When a welding torch hits something, it tips on its mount. A collar then lifts your piece, which must push a switch and afterwards press the collar back.

Heights are from the housing's lower face. The bore is 36 mm, in hard anodised aluminium. The collar's top is at 21 mm; it may lift you up to 16 mm off the axis. A hub of 20 mm diameter stands on the collar up to 27 mm, and tilts by 7° with it. A stop lies at 52 mm, and you need 5 mm of travel. The spring, 32 mm outside and 26 inside, gives 215 N at 25 mm length and ends above at 55 mm.

The switch's 3 mm plunger points inward at 27.4 mm, with its tip 16.8 mm from the axis, and opens when pushed by 0.3 mm. Grease is allowed. It must never jam. 400 a year.

The danger is jamming, because the push comes off-centre. A guide length of about 25 mm with the force 16 mm out locks only at a friction near 25 / (2 x 16) = 0.78, far above greased brass on a hard coat. So I use all the height: 26 mm, which leaves exactly 5 mm to the stop. The play in the bore is 0.03 mm.

The floor is 9 mm thick and puts the spring's foot at 30 mm, for its 25 mm length. Above it the piston is a sleeve with a 32.6 mm bore that keeps the spring centred. A 24 mm hole in the floor lets the hub tilt.

The switch's tip rests in a groove 1.3 mm deep. When the piston rises, the groove's 45° side pushes the plunger in by up to 1.2 mm. The groove also holds grease. C360 brass turns cleanly and runs well on the coating; the piece is turned and grooved from bar, then faced at the foot.

The model, in build123d:

```python
"""Sensor piston. Passes the spring's force to the collar. z = 0 is its foot, 21 mm above the housing's lower face."""

from build123d import *

LEAD_IN = 0.5
SENSOR_H = 52
SENSOR_BORE = 36
SENSOR_GIVE = 5
COLLAR_Z = 15
COLLAR_T = 6
PISTON_FLOOR = 9
PISTON_HOLE = 24
PISTON_PLAY = 0.03
PISTON_GROOVE = (4.5, 9, 1.3)
CAP_RECESS = 3


def turned(profile, at=Location(), mode=Mode.ADD, arc=360):
    """Revolves (diameter, z) corners about the z of at. A third number is a chamfer, or a radius if negative."""
    with BuildSketch(Plane.XZ) as half:
        Polygon(*[(p[0] / 2, p[1]) for p in profile], align=None)
        for d, z, edge in (p for p in profile if len(p) > 2):
            corner = half.vertices().sort_by_distance((d / 2, z, 0))[0]
            chamfer(corner, edge) if edge > 0 else fillet(corner, -edge)
    revolve(at * half.sketch, Axis(at.position, Plane(at).z_dir), arc, mode=mode)


PISTON_Z = COLLAR_Z + COLLAR_T
PISTON_H = SENSOR_H - SENSOR_GIVE - PISTON_Z
SPRING_Z = PISTON_Z + PISTON_FLOOR
SPRING = dict(wire=3, outer=32, active_coils=3, free_length=44, fitted_length=SENSOR_H + CAP_RECESS - SPRING_Z)  # 215 N as fitted
SPRING_BORE = SPRING["outer"] + 0.6

d, (low, high, deep) = SENSOR_BORE - PISTON_PLAY, PISTON_GROOVE
with BuildPart() as piston:
    turned([(PISTON_HOLE, 0), (d, 0, LEAD_IN), (d, low), (d - 2 * deep, low + deep), (d - 2 * deep, high - deep), (d, high), (d, PISTON_H, LEAD_IN),
            (SPRING_BORE, PISTON_H), (SPRING_BORE, PISTON_FLOOR), (PISTON_HOLE, PISTON_FLOOR)])

result = piston.part
```
